Earth terminal bar in a wall-mounted switch panel; 2,000 a year.

- It joins two protective wires, of up to 10 mm², to the steel mounting plate. It carries current only in a fault.
- Datum: midway between its two pillars, y up, heights from the plate.
- Pillars: brass hexagons, 8 mm across flats and 35 mm high, at y ±12.5 mm. Each takes an M5 screw from the front.
- Wires: one ring lug each with a 5.3 mm hole, on an M5 bolt of its own that stays in place when the lug's nut is undone. The flat washers are 10 mm across.
- Room: cabinet wall 40 mm to the right. A stud behind the bar ends 19 mm off the plate.
- The cabinet is closed, but its plant room can be damp.

Two lugs need a seat each, clear of the screws that hold the bar. I put the earth bolts at y ±29 mm, 16.5 mm beyond the pillars. That leaves 6.5 mm between the 10 mm washers, so a lug can be changed without touching the bar's own screws.

The bolts have to stay put while a nut is undone, so their holes are tapped M5. A thickness of 5 mm gives six turns of thread.  A width of 12 mm carries a washer with 1 mm to spare at each side, and a length of 76 mm leaves 6.5 mm of metal beyond each tapped hole.

The bar is free-cutting brass, which conducts, taps cleanly and doesn't rust in damp air. Nickel plating keeps the faces under the lugs from tarnishing. Flat stock already has the section, so the work is one saw cut and four holes drilled in a jig.

CAD program (build123d, mm):

```python
"""Earth bar. Its back lies at z = 0, which is 35 mm off the plate."""

from build123d import *

CUT = Mode.SUBTRACT
CLEAR_M5 = 5.5
EARTH_BAR = (12, 76)
EARTH_BAR_THICK = 5
EARTH_FIXINGS = (12.5, -12.5)
EARTH_BOLTS = (29, -29)


def rectangle(width, height, radius=0):
    with BuildSketch() as shape:
        RectangleRounded(width, height, radius) if radius else Rectangle(width, height)
    return shape.sketch


def disc(diameter):
    with BuildSketch() as shape:
        Circle(diameter / 2)
    return shape.sketch


def prism(sketch, start, end, at=((0, 0),), draft=0, mode=Mode.ADD, blend=0):
    """Extrudes a sketch from one level to another at each place, narrowing by the draft as it goes; blend rounds its far end."""
    solid = extrude(sketch, abs(end - start), dir=(0, 0, 1), taper=draft, mode=Mode.PRIVATE).solid()
    if blend:
        solid = solid.fillet(blend, solid.edges().group_by(Axis.Z)[-1])
    with Locations(*[(x, y, start) for x, y in at]):
        add(solid if end > start else solid.mirror(Plane.XY), mode=mode)


with BuildPart() as bar:
    extrude(rectangle(*EARTH_BAR), EARTH_BAR_THICK)
    prism(disc(CLEAR_M5), 0, EARTH_BAR_THICK, [(0, y) for y in EARTH_FIXINGS], mode=CUT)
    prism(disc(5), 0, EARTH_BAR_THICK, [(0, y) for y in EARTH_BOLTS], mode=CUT)  # tapped M5, for lugs with 5.3 holes (DIN 46234)

result = bar.part
```
